This panel closes the rear window of a robot's base and carries every connection to the outside. Origin at the window's centre; seen from outside, x runs left and y down.
- Window 256 × 140 mm in a flat face about 300 wide, between the rounded corners of a casting 320 wide. Six M6 threads at x = -139, 0, 139 and y = ±82.
- Power socket at (-88, 0): body 34 × 110, M4 screws at ±16, ±65 from its centre.
- Signal socket at (-24, 0): body 34 × 84, M4 screws at ±16, ±52.
- Battery holder at (68, 16): body 76 square, M4 screws at ±44, ±30.
- Air coupling, M14, at (44, -48); earth stud, M8, at (96, -48).
- Cable bracket inside, held by two M6 screws at (8, ±20).
- Sockets and battery holder are fitted from outside, without loose nuts behind them.
- Plugs get pulled and kicked. Oil mist; 800 a year.

Everything here is a hole in a flat plate, so I laser-cut it from S235 steel. At 300 × 186 mm it overlaps the window by 22 mm at the sides and 23 mm above and below, room for the six screws.

With no nuts allowed behind the sockets and the battery holder, their M4 holes are tapped in the plate itself. That settles the thickness: 4 mm gives 5.7 turns of thread.

The openings are 36 × 112, 36 × 86 and 77 mm square, which leaves the bodies 0.5 to 1 mm a side. The bracket's holes sit in the strip between signal socket and battery, 10.7 mm from the socket's opening. Tumbling takes the burr off the edges that cables pass, and paint keeps the oil and damp off the steel.

The model, in CadQuery:

```python
"""Connector panel."""

import cadquery as cq

CLEARANCE = {3: 3.4, 4: 4.5, 5: 5.5, 6: 6.6, 8: 9, 10: 11, 12: 13.5, 16: 17.5}


def grid_of(xs, ys):
    return [(x, y) for x in xs for y in ys]


def spread(at, points):
    return [(at[0] + x, at[1] + y) for x, y in points]


PANEL = (300, 186, 8)
PANEL_THICK = 4
PANEL_BOLTS = grid_of((-139, 0, 139), (-82, 82))
SOCKETS, SOCKET_CUTOUTS = [(-88, 0), (-24, 0)], [(36, 112, 3), (36, 86, 3)]  # size 24 B for power and 16 B for signals: neither takes the other's plug
SOCKET_BOLTS = [grid_of((-16, 16), (-long / 2 - 9, long / 2 + 9)) for wide, long, corner in SOCKET_CUTOUTS]
BATTERY_AT = (68, 16)
BATTERY_BOLTS = grid_of((-44, 44), (-30, 30))
AIR_INLET, EARTH_STUD = (44, -48), (96, -48)
TIE_ARM_BOLTS = [(-20, 0), (20, 0)]
TIE_ARM_AT = (8, 0)
SOCKET_SCREW_D = 4
SOCKET_SCREWS = [p for at, bolts in [*zip(SOCKETS, SOCKET_BOLTS), (BATTERY_AT, BATTERY_BOLTS)]
                 for p in spread(at, bolts)]


def rounded_plate(size, at=(0, 0)):
    """A plate of the panel's thickness. size: length, width and corner radius."""
    length, width, corner = size
    return (cq.Workplane("XY").center(*at).rect(length, width).extrude(PANEL_THICK)
            .edges("|Z").fillet(corner))


def connector_panel_blank():
    panel = rounded_plate(PANEL)
    for size, at in [*zip(SOCKET_CUTOUTS, SOCKETS), ((77, 77, 6), BATTERY_AT)]:
        panel = panel.cut(rounded_plate(size, at))
    return drilled(panel,
                   (CLEARANCE[6], PANEL_BOLTS), (14.5, [AIR_INLET]), (8.5, [EARTH_STUD]),
                   (CLEARANCE[6], [(TIE_ARM_AT[0], x) for x, y in TIE_ARM_BOLTS]))


def drilled(panel, *holes):
    """The panel with through holes, each a diameter and its points."""
    for d, points in holes:
        panel = panel.faces(">Z").workplane(origin=(0, 0, 0)).pushPoints(points).hole(d)
    return panel


result = drilled(connector_panel_blank(), (SOCKET_SCREW_D, SOCKET_SCREWS))
```
